- Lowest deck of an indoor wheeled robot of 48 kg; 100 a year.
- Datum: middle of the wheel axle, x along it, y rearward.
- Drive brackets stand on it: M6 at (±146, ±70). Each is also held 370 mm higher. Its wheel, centred at x 248 with its inner face at 221, can carry 470 N.
- Posts: M5 at (±135, ±151) and (±135, ±193).
- Castor bridge: M5 at (±91, 100) and (±91, 208). The castor sweeps a 68 mm radius about (0, 190), up through the plate.
- Nose unit: M5 at (±41, −196) and (±41, −148). Its arm, 60 wide, passes down between y −182 and −84.
- Loudspeaker wall: M5 at (±60, −220).
- Motor board: M3 at (±60, −57) and (±60, 13).
- Skin: eight M4 on radius 246, ±28, 45, 135 and 152 degrees from the front. Its flat floor ends at radius 257.

Nearly everything here is a hole in one plane, so I cut the plate from 3 mm 6061-T6 sheet by laser, and powder coat it. No tool is needed.

The wheel's overhang hardly bends it. With 470 N at 102 mm outside the bracket's screws, the moment is 48 N m. Over the bracket's 370 mm height that becomes 130 N, which pulls or pushes the plate in its own plane.

The outline is a circle of radius 256, just inside the skin's flat floor. Its sides are cut straight at x ±214, 7 mm clear of the tyres. The castor gets a hole of 72 mm radius, open to the rear, because a closed ring would be cut through there anyway. A window of 64 by 118 lets the nose arm pass.

The M5 and M6 screws have clearance holes of 5.5 and 6.6. The skin's M4 screws get 5.5 as well, so formed panels can shift by at least 0.65 mm each way, even where powder narrows these holes by 0.2. The board's holes are 4.2, for pressed standoffs. They are masked before coating, since powder would narrow them by 0.12 to 0.2 mm and keep the standoffs out.

The part in build123d (millimetres):

```python
"""Base plate. The origin lies on the floor, 155 mm below the middle of the wheel axle, and z points up."""

import math
from build123d import *

SILL_R = 246
SILL_ANGLES = (28, 45, 135, 152)
BLOCK_CLEAR = 5.5  # the skin's M4 screws float in the plate
DECK_T = 3
BASE_Z = 56
SHELF_Z = 429
BASE_R = 256
BASE_X = 214
TAB_PITCH = 42
POST = (135, 172)
CASTOR_Y = 190
CASTOR_ROOM = 72
BRIDGE_SCREWS = [(x, y) for x in (-91, 91) for y in (100, 208)]
BAFFLE_SCREWS = [(-60, -220), (60, -220)]
NOSE_PIVOT = (-222, 74)
FORK_T = 3
FORK_TOP = 16
NOSE_FOOT_YS = (-206, -138)
NOSE_TOP_YS = (-186, -86)
NOSE_SCREW_X = 41
NOSE_SCREW_EDGE = 10
NOSE_DECK_T = 3
NOSE_WINDOW = (64, 118)
NOSE_WINDOW_Y = -137
WALL_SCREW_X = 146
WALL_FOOT_Y = 70
LONG_SHOULDER = 50
WASHERS = {5: (5.3, 10, 1), 6: (6.4, 12, 1.6), 8: (8.4, 16, 1.6)}  # ISO 7089
SPRING_L = LONG_SHOULDER + WASHERS[6][2] - WASHERS[8][2] - FORK_T
NOSE_DECK_Z = NOSE_PIVOT[1] + FORK_TOP + SPRING_L + NOSE_DECK_T
BOARD_EDGE = 5
BOARD_SPAN = 150
BOARDS = {
    "Power board": ((0, -128, NOSE_DECK_Z), (180, 120)),
    "Motor board": ((0, -22, BASE_Z), (130, 80)),
    "Control board": ((0, -148, SHELF_Z), (156, 100)),
    "Audio board": ((-113, 0, SHELF_Z), (50, 70)),
}
CLINCH = {3: (4.2, 6.3, 1.5), 4: (5.4, 7.9, 2), 5: (6.4, 8.7, 2), 6: (8.7, 11, 4)}  # hole, body, height
CLEAR = {3: 3.4, 4: 4.5, 5: 5.5, 6: 6.6, 8: 9}
CUT = Mode.SUBTRACT


def sin(degrees):
    return math.sin(math.radians(degrees))


def cos(degrees):
    return math.cos(math.radians(degrees))


def grid(x, y, middle=(0, 0)):
    """The four corners, x and y to either side of the middle."""
    return [(middle[0] + i * x, middle[1] + j * y) for i in (-1, 1) for j in (-1, 1)]


def board_holes(name, middle=(0, 0)):
    """A screw at each corner, and on a long board one more in the middle of each long edge."""
    x, y = (size / 2 - BOARD_EDGE for size in BOARDS[name][1])
    return grid(x, y, middle) + (grid(0, y, middle)[:2] if 2 * x > BOARD_SPAN else [])


def polar(r, angles):
    """Points on a circle; the angles count from the robot's front toward +x."""
    return [(r * sin(a), -r * cos(a)) for a in angles]


def holes(points, d):
    """Round holes in the sketch that is being drawn."""
    with Locations(*points):
        Circle(d / 2, mode=CUT)


BASE_UNDER = BASE_Z - DECK_T
NOSE_FEET, NOSE_TOPS = ([(s * NOSE_SCREW_X, y) for s in (-1, 1) for y in (front + NOSE_SCREW_EDGE, back - NOSE_SCREW_EDGE)] for front, back in (NOSE_FOOT_YS, NOSE_TOP_YS))
SILLS = [s * a for a in SILL_ANGLES for s in (-1, 1)]
POST_SCREWS = [(x, y + s * TAB_PITCH / 2) for x, y in grid(*POST) for s in (-1, 1)]
BOARD_HOLES = {name: board_holes(name, at) for name, (at, _) in BOARDS.items()}

with BuildPart() as plate:
    with BuildSketch(Plane.XY.offset(BASE_UNDER)) as flat:
        Circle(BASE_R)
        Rectangle(2 * BASE_X, 2 * BASE_R, mode=Mode.INTERSECT)
        holes([(0, CASTOR_Y)], 2 * CASTOR_ROOM)  # the castor swings here, and the cooling air comes in
        with Locations((0, BASE_R)):
            Rectangle(CASTOR_ROOM + 20, 40, mode=CUT)
        fillet(flat.vertices().filter_by(lambda v: v.Y < BASE_R - 10 and abs(v.X) > 10 and v.Y**2 + v.X**2 > BASE_R**2 - 1), 4)
        holes(polar(SILL_R, SILLS), BLOCK_CLEAR)
        holes(POST_SCREWS + BAFFLE_SCREWS + BRIDGE_SCREWS + NOSE_FEET, CLEAR[5])
        holes(grid(WALL_SCREW_X, WALL_FOOT_Y), CLEAR[6])
        holes(BOARD_HOLES["Motor board"], CLINCH[3][0])
        with Locations((0, NOSE_WINDOW_Y)):
            RectangleRounded(*NOSE_WINDOW, 8, mode=CUT)
    extrude(amount=DECK_T)

result = plate.part
```
